A printed nylon wheel fork hangs from an aluminium tube flange by four M4 button-head screws, put in from below. Nylon creeps, so the joint needs a part at each screw that keeps the clamping force.

- The fork's floor is 4.4 mm thick, with a 7.0 mm hole at each screw.
- Above the floor is the flat face of the flange; below it, the screw's 7.6 mm head.
- Each screw is tightened to about 2 kN.
- The floor itself must be held without play, and the fork's weight and knocks must pass into the screws.
- Below the floor, each screw has a recess 10.5 mm across.
- The part must stay in the fork while the fork is handled.
- 400 a year, four to a module.

Without help, even in a close 4.3 mm hole, 2 kN under a 7.6 mm head would press on about 31 mm² of nylon, or 65 MPa. PA12 would creep away and the screw would come loose. A metal sleeve has to carry the preload straight into the flange.

The sleeve has a 4.3 mm bore and is 7.05 mm outside, so it presses into its hole by 0.05 mm and stays there. At its chamfered end 17 mm² remain, and 2 kN makes 115 MPa, which 6061 takes.

A plain sleeve would leave the floor free to slide down it. So it has a head, 10 mm across and 1.2 mm thick, that holds the nylon up over 40 mm². From the head's underside to the end it measures 4.37 mm, 0.03 less than the floor. The nylon is nipped by that much and no more, whatever the screw's torque, provided that the floor is true to size.

As printed it is not: a print varies by some 0.2 mm. A floor of 4.2 mm would hang 0.17 mm loose, and one of 4.6 mm would take all of the preload itself, and creep. So the fork's designer is asked to print the floor 0.3 mm thicker, at 4.7 mm, and to have its recesses spot-faced from below to leave 4.40 to 4.44 mm, with the holes printed at 6.6 mm and reamed to 7.0 mm, before the sleeves go in. The sleeve's 4.37 mm is held to ±0.01 mm, which makes the nip 0.02 to 0.08 mm. With PA12 at 1.7 GPa, the tightest nip takes 1.2 kN, so the screw's 2 kN still seats the sleeve on the flange. As the nylon creeps, the sleeve takes over its load, and the screw keeps about 1.5 kN.

It is a simple turned part, made from bar.

CAD program (CadQuery, mm):

```python
"""Compression limiter. The screw's preload goes through it into the tube; its head only nips the fork's nylon floor."""

import cadquery as cq

WHEEL_D = 41
Z_AXLE = WHEEL_D / 2
SHAFT_CENTRES = 31.5
Z_CROSS = Z_AXLE + SHAFT_CENTRES
M4_CLEAR = 4.3
SMALL_W = 5
SMALL_FLANGE_T = 0.8
FORK_LEFT = -26.2
Z_ROOF = 69
LIMITER_D = 7
LIMITER_GRIP = 0.05
LIMITER_NIP = 0.03
LIMITER_HEAD_D = 10
LIMITER_HEAD_T = 1.2
CROSS_SUNK = 0.6
X_CROSS_LEFT = FORK_LEFT + CROSS_SUNK + SMALL_W
MITRE_END = -X_CROSS_LEFT
Z_TUBE = Z_CROSS + MITRE_END + SMALL_FLANGE_T

LIMITER_L = Z_TUBE - Z_ROOF - LIMITER_NIP

limiter = (
    cq.Workplane("XY", origin=(0, 0, -LIMITER_HEAD_T))
    .circle(LIMITER_HEAD_D / 2)
    .extrude(LIMITER_HEAD_T)
    .faces(">Z")
    .workplane()
    .circle((LIMITER_D + LIMITER_GRIP) / 2)
    .extrude(LIMITER_L)
    .faces(">Z")
    .workplane()
    .hole(M4_CLEAR)
)
limiter = limiter.faces(">Z").edges().chamfer(0.2)
limiter = limiter.faces("<Z").edges(cq.selectors.RadiusNthSelector(0)).chamfer(0.2)

result = limiter
```
